Two of these plates straddle a 50 mm square frame rail and carry a track idler's stub axle. One shape should serve inside and outside, left and right: 40 a year.

Positions are from the axle's centre, forward and up positive. The rail lies from 25 to 75 mm below it. Through the plates pass:

- the axle, 19.95 mm diameter, at 0, 0;
- two M8 clamp bolts at (-48, -50) and (20, -50). In the inner plate their press-in nuts need 10.5 mm holes;
- an M6 tie bolt at (31, -19);
- a tensioning nut's trunnion, 11.7 mm diameter and 4.5 mm long, at (-56, 0).

With the bolts eased, the pair slides along the rail. At the axle the outer plate takes 2.1 kN along the rail, briefly 5 kN upward. The track's edge runs 18 mm outboard of the rail, and bolt heads with washers take 8.9 mm of that. Outdoor use.

The load lies in the plate's own plane, so a flat plate is enough. 2.1 kN at 50 mm above the clamp bolts is 105 N m. Across the 114 mm width, less the bolt holes, 5 mm sheet sees about 12 MPa, and the brief 5 kN presses on the axle's hole with 50 MPa.

The 5 mm thickness also holds the whole 4.5 mm trunnion without letting it stand proud. Outboard, the bolt heads stay 4 mm inside the line of the track's edge.

5052 sheet is laser-cut, with no tooling. The axle's hole is then reamed to 20 mm, because a loose fit would let the idler lean. Both clamp holes are 10.5 mm in every plate, so one part fits all four places.

The outline reaches 74 mm down, just short of the rail's underside, to bear on nearly its whole side. Above the rail it narrows round the axle with a 26 mm corner.

The part in CadQuery (millimetres):

```python
"""Cheek plate, drawn flat from the axle's centre: x is forward, y is up, and the thickness runs along z."""

import cadquery as cq

CLEAR = {3: 3.4, 4: 4.5, 6: 6.6, 8: 9}
CHEEK_T = 5
CHEEK_OUTLINE = [(-74, -74, 5), (40, -74, 5), (40, -12, 12), (-4, 40, 26), (-74, 16, 10)]  # forward, up, corner radius
TIE_AT = (31, -19)
CLAMP_AT = [(-48, -50), (20, -50)]
CLAMP_HOLE = 10.5  # takes a self-clinching M8 nut in the inner cheek
IDLER_AXLE_D = 20
TENSION_NUT_X = -56
TRUNNION_HOLE = 12


cheek = cq.Workplane("XY").polyline([(x, z) for x, z, _ in CHEEK_OUTLINE]).close().extrude(CHEEK_T)
for x, z, radius in CHEEK_OUTLINE:
    cheek = cheek.edges(cq.selectors.NearestToPointSelector((x, z, CHEEK_T / 2))).fillet(radius)

cheek = (
    cheek.faces(">Z")
    .workplane(origin=(0, 0, 0))
    .pushPoints([TIE_AT])
    .hole(CLEAR[6])
    .pushPoints([(TENSION_NUT_X, 0)])
    .hole(TRUNNION_HOLE)
    .pushPoints([(0, 0)])
    .hole(IDLER_AXLE_D)
    .pushPoints(CLAMP_AT)
    .hole(CLAMP_HOLE)
)

result = cheek
```
